The body of a 750 W servo motor holds stator and front bearing and bolts to the machine. Sizes in mm; z runs rearwards from the mounting face, y up from the axis.
1. Mounting: 80 square, 70 h7 spigot 3 high, four M6 on a 90 circle, driven from behind, washers 11 across.
2. Shaft seal 35 x 5 from z −3.2. Bearing 42 x 12 from z 5.5, with a 2 mm spring washer ahead; 630 N radial.
3. Stator 75 x 37.8 from z 26, grooved 3.05 x 1.5 on top; its end windings, 71.2 across, reach forward to z 18.7, their posts on a 68.4 circle to z 17; 8.4 N m, 105 °C.
4. End shield at z 87, spigot 74.86. M4 at (36, 20.5), M3 for the encoder cover behind it at (20.5, 36), each repeated every 90°; 2 mm dowel at (−15, −37).
5. Terminal cap 34 square at y 43, centred at z 70, M2.5 at ±13.8. Beneath it: M3 earth screw at x 9.5, z 71.5; plug 15 x 5.4 at z 78.4, rear corners R2.6.
6. IP67; 60,000 a year.

Flange, barrel and bearing seat in one piece give heat a path without joints, and the volume pays for a die. I cast it in A380, then turn it from both ends and drill it.

The washer seats reach in to 39.4 mm from the axis, so the corners are relieved and the wall round the stator's bore thins to 1.65 mm at the rear. The flat sides stay out at 40 mm and carry the rear threads.

The stator bore is 74.9 mm for a shrink fit. A reamed 2.98 mm hole takes a pin that stands in the stator's groove and carries the torque when heat loosens the fit.

The front wall is cored out to 5.5 mm behind the spigot's face, and eight ribs tie the bearing hub to the barrel. Eight pockets core out the flange where the flat sides meet it. The plug's window has larger radii at its rear corners, so the plug enters one way round.

The part in CadQuery (millimetres):

```python
"""Housing."""

import math
import cadquery as cq

FRAME = 80
HALF = FRAME / 2
FLANGE_T = 8
FLANGE_CORNER = 6
BOLT_CIRCLE = 90  # 80 frame servo flange: 4 x M6 on PCD 90, spigot 70 h7
BOLT_HOLE = 6.6
BOLT_SEAT = 11.2  # faced for an M6 head on an ISO 7092 washer
SPIGOT_D = 69.985  # 70 h7
SPIGOT_H = 3
SEAL_BOSS_D = 41
SEAL_BOSS_H = 3.5  # 2 short of the shaft's step at z -5.5, so that a hub stays clear of it
HOUSING_L = 87
LOBE = 24.2  # half the width of a flat side at the rear
BARREL_R = 39.1  # the round between two flat sides, at the rear
RELIEF_DRAFT = 0.55
EDGE_R = 0.8
PAD_W = 34
PAD_TOP = 43  # above the axis
PAD_AT = HOUSING_L - PAD_W / 2
WINDOW, WINDOW_R, WINDOW_DRAFT = (17, 7.2), (1.5, 3.5), 4  # way of the phase plug, keyed by its front and rear corners
WINDOW_AT = 78.4
EARTH_AT = (9.5, 71.5)  # across and along the motor
CAVITY_R = 37.2  # as cast, at the rear
CAVITY_DRAFT = 1.05
FRONT_WALL = 2.5  # behind the flange face
HUB_R = 24.5
HUB_END = 18
RIBS, RIB_T, RIB_END = 8, 2.5, 13
POCKET_D, POCKET_DEEP, POCKET_AT = 5, 7, (35.2, 21.5)  # they core out the flange where the flat sides end on it
STOCK = 0.5  # left on cast faces that are machined
CORE_DRAFT = 3
SCREW_OUT, SCREW_SIDE = 36, 20.5
SHIELD_SCREWS = [(SCREW_OUT, SCREW_SIDE), (-SCREW_SIDE, SCREW_OUT), (-SCREW_OUT, -SCREW_SIDE), (SCREW_SIDE, -SCREW_OUT)]
COVER_SCREWS = [(y, x) for x, y in SHIELD_SCREWS]
SHIELD_THREAD, COVER_THREAD = 10.5, 8  # depths of the M4 and M3 threads
DOWEL_AT = (-15, -37)  # it clocks both shield and cover
DOWEL_D = 2
DOWEL_DEEP = 4.5
SEAL = (20, 35, 5)  # DIN 3760 AS, its spring toward the machine's oil
SEAL_FLOOR = SEAL[2] + 0.3 - SEAL_BOSS_H
LIP_BORE = 27
WAVE_AT = 3.5
FRONT_BEARING = (20, 42, 12, 27)  # 6004: bore, outside, width, outside of the inner ring
SEAT_PLAY = 0.01  # H7 bearing seats
CORE_AT = 26
STATOR_D = 75
STATOR_SEAT = STATOR_D - 0.1  # shrink fit, of which 0.04 is left at 105 C
STATOR_PIN, STATOR_PIN_AT = (3, 6), 60.5  # stands in a groove of the stack: it clocks the stator and bears its torque at any heat
STATOR_PIN_HOLE = STATOR_PIN[0] - 0.02  # reamed under size, so that the pin stays tight in the hot aluminium
CAP_DRAFT = 2
POWER_SCREW = 13.8
POWER_THREAD = 5.8  # M2.5


def tan(degrees):
    return math.tan(math.radians(degrees))


def polar(radius, degrees):
    return radius * math.cos(math.radians(degrees)), radius * math.sin(math.radians(degrees))


def turned(points, radius=0, rounded=()):
    """A solid of (r, z) points revolved about z; the corners at the places in rounded get a radius."""
    section = cq.Sketch().polygon([*points, points[0]])
    for k in rounded:
        section = section.reset().vertices(cq.selectors.NearestToPointSelector((*points[k], 0))).fillet(radius)
    return cq.Workplane("XZ").placeSketch(section.reset()).revolve(360, (0, 0), (0, 1))


def drill_hole(d, depth, core, drilled):
    """A hole that goes down from z = 0: d across to depth, then the drill's core size to drilled, and its point."""
    steps = [(d / 2, -depth), (core / 2, -depth)] if core < d else []
    return turned([(0, 0), (d / 2, 0), *steps, (core / 2, -drilled), (0, -drilled - core / 2 / tan(70))])


def relief(depth):
    """The section of one corner relief, at a depth from the rear of the housing."""
    draft = depth * tan(RELIEF_DRAFT)
    middle = LOBE + draft + HALF / 2
    return (
        cq.Sketch()
        .push([(middle, middle)])
        .rect(HALF, HALF)
        .reset()
        .circle(BARREL_R + draft, mode="s")
        .vertices("not (>X or >Y)")
        .fillet(2 * EDGE_R - draft)
        .reset()
    )


def keyed(size, radii):
    """A rectangle whose front and rear corners differ."""
    return (
        cq.Sketch()
        .rect(*size)
        .vertices("<Y")
        .fillet(radii[0])
        .reset()
        .vertices(">Y")
        .fillet(radii[1])
        .reset()
    )


def cavity_r(z):
    return CAVITY_R - (HOUSING_L + STOCK - z) * tan(CAVITY_DRAFT)


POCKETS = [(x * a, y * b) for a, b in (POCKET_AT, POCKET_AT[::-1]) for x in (-1, 1) for y in (-1, 1)]


def housing_casting():
    rear, nose = HOUSING_L + STOCK, -SEAL_BOSS_H - STOCK
    seat_r, seal_r = FRONT_BEARING[1] / 2 - 0.3, SEAL[1] / 2 - 0.3

    barrel = cq.Workplane("XY", origin=(0, 0, FLANGE_T / 2)).box(FRAME, FRAME, rear - FLANGE_T / 2, centered=(True, True, False))
    corner = (
        cq.Workplane("XY", origin=(0, 0, rear))
        .placeSketch(relief(0), relief(rear).moved(cq.Location(cq.Vector(0, 0, -rear))))
        .loft(ruled=True)
    )
    for k in range(4):
        barrel = barrel.cut(corner.rotate((0, 0, 0), (0, 0, 1), 90 * k))
    barrel = (
        barrel.edges()
        .filter(lambda e: e.Length() > FRAME + 0.01 and max(abs(e.Center().x), abs(e.Center().y)) > HALF - 0.01)
        .fillet(EDGE_R)
    )

    room = turned([
        (0, rear), (CAVITY_R, rear), (cavity_r(FRONT_WALL), FRONT_WALL), (HUB_R + (HUB_END - FRONT_WALL) * tan(CORE_DRAFT), FRONT_WALL),
        (HUB_R, HUB_END), (seat_r, HUB_END), (seat_r - (HUB_END - WAVE_AT) * tan(CORE_DRAFT), WAVE_AT + STOCK), (0, WAVE_AT + STOCK)], 1.2, (2, 3, 6))
    ribs = (
        cq.Workplane("XY", origin=(0, 0, FRONT_WALL - 1))
        .polarArray((HUB_R + CAVITY_R) / 2, 180 / RIBS, 360, RIBS)
        .rect(CAVITY_R - HUB_R + 3, RIB_T + 2 * (RIB_END - FRONT_WALL) * tan(CORE_DRAFT))
        .extrude(RIB_END - FRONT_WALL + 1, taper=CORE_DRAFT)
    )
    room = room.cut(ribs)
    room = room.edges("%LINE").filter(lambda e: abs(e.Center().z - RIB_END) < 0.01).fillet(EDGE_R)
    flanks = room.faces("%PLANE and (not |Z)")
    room = flanks.edges().filter(lambda e: 0 < e.Center().z < RIB_END - 2).fillet(EDGE_R)

    casting = (
        cq.Workplane("XY", origin=(0, 0, -STOCK))
        .rect(FRAME, FRAME)
        .extrude(FLANGE_T + STOCK)
        .edges("|Z")
        .fillet(FLANGE_CORNER)
        .faces(">Z")
        .edges()
        .fillet(0.6)
        .union(barrel)
    )
    spigot_r, boss_r = SPIGOT_D / 2 + STOCK, SEAL_BOSS_D / 2 + STOCK
    casting = casting.union(turned(
        [(0, 0), (spigot_r + 0.15, 0), (spigot_r, -SPIGOT_H - STOCK), (boss_r + 0.5, -SPIGOT_H - STOCK), (boss_r, nose), (0, nose)], 0.6, (3,)))
    # pad of the power cap
    pad = (
        cq.Workplane("ZX", origin=(0, HALF, PAD_AT + 2))
        .placeSketch(cq.Sketch().rect(PAD_W + 4.2, PAD_W + 0.2).vertices().fillet(1.5).reset())
        .extrude(PAD_TOP + STOCK - HALF, taper=CAP_DRAFT)
        .cut(cq.Workplane("XY", origin=(0, 0, rear)).box(2 * FRAME, 2 * FRAME, FRAME, centered=(True, True, False)))
    )
    casting = casting.union(pad).cut(room)
    pocket = turned([(0, -STOCK), (POCKET_D / 2, -STOCK), (POCKET_D / 2 - 0.5, POCKET_DEEP), (0, POCKET_DEEP)], 1, (2,))
    for x, y in POCKETS:
        casting = casting.cut(pocket.translate((x, y, 0)))
    casting = casting.cut(turned([
        (0, nose), (seal_r, nose), (seal_r - 0.5, SEAL_FLOOR - STOCK), (LIP_BORE / 2 - STOCK, SEAL_FLOOR - STOCK),
        (LIP_BORE / 2 - STOCK - 0.3, WAVE_AT + STOCK), (0, WAVE_AT + STOCK)], 0.6, (2,)))
    window = (
        cq.Workplane("XZ", origin=(0, PAD_TOP + STOCK, WINDOW_AT))
        .placeSketch(keyed(WINDOW, WINDOW_R))
        .extrude(8, taper=WINDOW_DRAFT)
    )
    return casting.cut(window)


POWER_SCREWS = [(x * POWER_SCREW, y * POWER_SCREW) for x in (-1, 1) for y in (-1, 1)]
BOLTS = [polar(BOLT_CIRCLE / 2, 45 + 90 * k) for k in range(4)]
FRONT_SEAT_R = (FRONT_BEARING[1] + SEAT_PLAY) / 2
HOUSING_INSIDE = [(STATOR_SEAT / 2 + 0.3, HOUSING_L), (STATOR_SEAT / 2, HOUSING_L - 0.8), (STATOR_SEAT / 2, CORE_AT), (FRONT_SEAT_R + 0.5, CORE_AT),
                  (FRONT_SEAT_R + 0.5, HUB_END), (FRONT_SEAT_R, HUB_END - 0.8), (FRONT_SEAT_R, WAVE_AT), (LIP_BORE / 2, WAVE_AT)]
HOUSING_SEAL = [(SEAL[1] / 2 + 0.3, -SEAL_BOSS_H), (SEAL[1] / 2, 0.8 - SEAL_BOSS_H), (SEAL[1] / 2, SEAL_FLOOR), (LIP_BORE / 2, SEAL_FLOOR)]
HOUSING_FRONT = [(SEAL_BOSS_D / 2 - 0.5, -SEAL_BOSS_H), (SEAL_BOSS_D / 2, -SPIGOT_H), (SPIGOT_D / 2 - 0.5, -SPIGOT_H), (SPIGOT_D / 2, 0.5 - SPIGOT_H), (SPIGOT_D / 2, 0)]

housing = housing_casting().cut(turned([
    (0, HOUSING_L + 2), (FRAME, HOUSING_L + 2), (FRAME, HOUSING_L), *HOUSING_INSIDE, *HOUSING_SEAL[::-1], *HOUSING_FRONT,
    (FRAME, 0), (FRAME, -FLANGE_T), (0, -FLANGE_T)]))
housing = housing.cut(cq.Workplane("XY").pushPoints(BOLTS).circle(BOLT_HOLE / 2).extrude(FLANGE_T + 0.5, both=True))
housing = housing.cut(cq.Workplane("XY", origin=(0, 0, FLANGE_T)).pushPoints(BOLTS).circle(BOLT_SEAT / 2).extrude(HOUSING_L))

rear_holes = [
    (drill_hole(4, SHIELD_THREAD, 3.3, SHIELD_THREAD + 2), SHIELD_SCREWS),
    (drill_hole(3, COVER_THREAD, 2.5, COVER_THREAD + 1.5), COVER_SCREWS),
    (drill_hole(DOWEL_D, DOWEL_DEEP, 1.85, DOWEL_DEEP + 0.7), [DOWEL_AT]),
]
for hole, places in rear_holes:
    for x, y in places:
        housing = housing.cut(hole.translate((x, y, HOUSING_L)))

housing = housing.cut(cq.Workplane("XZ", origin=(0, PAD_TOP, PAD_AT)).rect(PAD_W + 4, PAD_W + 4).extrude(-2))
power_hole = drill_hole(2.5, POWER_THREAD, 2.05, POWER_THREAD + 0.7).rotate((0, 0, 0), (1, 0, 0), -90)
for x, y in POWER_SCREWS:
    housing = housing.cut(power_hole.translate((x, PAD_TOP, PAD_AT + y)))
housing = housing.cut(
    cq.Workplane("XZ", origin=(0, PAD_TOP, 0))
    .moveTo(*EARTH_AT)
    .circle(3 / 2)
    .moveTo(0, STATOR_PIN_AT)
    .circle(STATOR_PIN_HOLE / 2)
    .extrude(8)
)

result = housing
```
